- Purpose: the hard core of a soft side brush on a floor robot. It takes torque from the drive shaft into a rubbery hub that is moulded round it.
- Datum: shaft axis, z up from the floor (mm).
- Shaft end: hexagon, 5.8 across flats, z 6.8 to 13.5, with a 1.7 pilot hole in its end face. Above it the shaft is round, 6.9 across where it meets the hexagon and widening upward to 7.2.
- A felt washer, 11 across, sits on top at z 13.5.
- Soft hub (TPE): z 3.6 to 9.5, about 21 across, with three spokes at 0, 120 and 240 degrees, at least 5 wide. Bristle roots start 16 from the axis.
- Torque: 0.04 N m running, 0.3 N m when the brush jams.
- The owner changes the brush with a screwdriver, from below.
- 200,000 a year; dust, hair, damp floors.

A soft hub alone would let the hexagon slip round in a jam, so the socket has to be hard. Nylon is tough, and it keeps its shape while the TPE is injected round it.

The socket is 5.9 across flats, 0.1 over the shaft, and grips about 6 of the hexagon's 6.7 mm. The rest is a 45 degree mouth that finds the shaft. The barrel is 11 mm across, to match the felt washer it presses on.

A round barrel would rely on its bond to the TPE. Three wings, 2 mm thick, therefore reach 12.6 mm out into the spokes. At 0.3 N m each wing pushes with 300 ÷ (3 × 9) = 11 N on some 14 mm², about 0.8 MPa, which soft material can bear. They stop short of the bristle roots.

A 1.4 mm web under the shaft's end takes a 2.2 screw through a 2.5 hole. Its head sits in a 5.5 mm pocket, off the floor.

CAD program (build123d, mm):

```python
"""Hub insert."""

import math
from build123d import *
from build123d.topology import SkipClean

ADD = Mode.ADD
CUT = Mode.SUBTRACT
ACROSS = Plane.XZ  # sketches in x and z; its own z is -y
RIB = 1.4
DRAFT = 0.6
SMALL_CLEAR = 2.5
HUB_Z = (3.6, 9.5)
SPINDLE_D = 7.2
HEX_AF = 6
HEX_Z = (6.8, 13.5)
INSERT_D = 11
WING_Z = (4.6, 6.6)


def polar(radius, degrees, about=(0, 0)):
    return about[0] + radius * math.cos(math.radians(degrees)), about[1] + radius * math.sin(math.radians(degrees))


def disc(at, d):
    return [(at[0], at[1], d / 2)]


def outline(corners, grow=0):
    """The face inside a taut band, led anticlockwise round circles (x, y, r); r is negative in a hollow and 0 at a sharp corner."""
    if len(corners) == 1:
        x, y, r = corners[0]
        return Face(Wire.make_circle(r + grow, Plane((x, y, 0))))
    normals = []
    for (x0, y0, r0), (x1, y1, r1) in zip(corners, corners[1:] + corners[:1]):
        angle = math.atan2(y1 - y0, x1 - x0) - math.acos((r0 - r1) / math.hypot(x1 - x0, y1 - y0))
        normals.append(Vector(math.cos(angle), math.sin(angle)))
    bends = []
    for (x, y, r), before, after in zip(corners, normals[-1:] + normals, normals):
        centre, sense = Vector(x, y), math.copysign(1, r)
        turn = (sense * math.degrees(math.atan2(before.cross(after).Z, before.dot(after)))) % 360
        middle = before.rotate(Axis.Z, sense * turn / 2)
        bends.append([centre + n * (r + grow) for n in (before, middle, after)] if r else [centre + (before + after) * (grow / (1 + before.dot(after)))])
    edges = []
    for bend, following in zip(bends, bends[1:] + bends[:1]):
        edges += [Edge.make_three_point_arc(*bend)] if len(bend) == 3 else []
        edges.append(Edge.make_line(bend[-1], following[0]))
    return Face(Wire(edges))


def prism(corners, start, end, grow=0, draft=DRAFT, on=Plane.XY):
    """An outline extruded from start to end, narrowing by the draft. On ACROSS, start and end are values of y."""
    start, end = (-start, -end) if on is ACROSS else (start, end)
    high, way = abs(end - start), math.copysign(1, end - start)
    if isinstance(corners, Face):
        face = corners if way > 0 else corners.rotate(Axis.X, 180)
    else:
        face = outline(corners if way > 0 else [(x, -y, r) for x, y, r in corners[::-1]], grow)
    if not draft:
        body = Solid.extrude(face, (0, 0, high))
    elif not isinstance(corners, Face) and len(corners) == 1:
        x, y, r = corners[0]
        body = Solid.make_cone(r + grow, r + grow - high * math.tan(math.radians(draft)), high, Plane((x, way * y, 0)))
    else:
        body = Solid.extrude_taper(face, (0, 0, high), draft)
    return body.transform_shape(Plane(on.offset(start).origin, x_dir=on.x_dir, z_dir=on.z_dir * way).reverse_transform)


def put(bodies, mode=ADD):
    add(bodies, clean=SkipClean.clean, mode=mode)


def pad(corners, start, end, mode=ADD, **more):
    put(prism(corners, start, end, **more), mode)


def pads(rows, mode=ADD, **more):
    """Several features at once, each a row of outline, start and end."""
    put([prism(*row, **more) for row in rows], mode)


def pocket(corners, start, end, **more):
    return pad(corners, start, end, CUT, **more)


def drill(places, d, start, end, on=Plane.XY):
    put([prism(disc(at, d), start, end, draft=0, on=on) for at in places], CUT)


def hexagon(across):
    return [(*polar(across / math.sqrt(3), 60 * k), 0) for k in range(6)]


def insert_outside():
    """A barrel with a wing in each of the hub's spokes."""
    with BuildPart() as body:
        pads([(disc((0, 0), INSERT_D), WING_Z[0], z) for z in (HEX_Z[1], HUB_Z[0])])
        pads([([(*polar(3, way), 2), (*polar(11, way), 1.6)], *WING_Z) for way in (0, 120, 240)], draft=0)
    return body.part


# Takes the spindle's hexagon, and is screwed against its end
with BuildPart() as insert:
    add(insert_outside())
    pocket(hexagon(HEX_AF - 0.1), HEX_Z[1], HEX_Z[0], draft=0)
    pocket(disc((0, 0), SPINDLE_D + 0.4), HEX_Z[1], HEX_Z[1] - 1, draft=45)
    pocket(disc((0, 0), 5.5), HUB_Z[0], HEX_Z[0] - RIB)
    drill([(0, 0)], SMALL_CLEAR, HUB_Z[0], HEX_Z[0])

result = insert.part
```
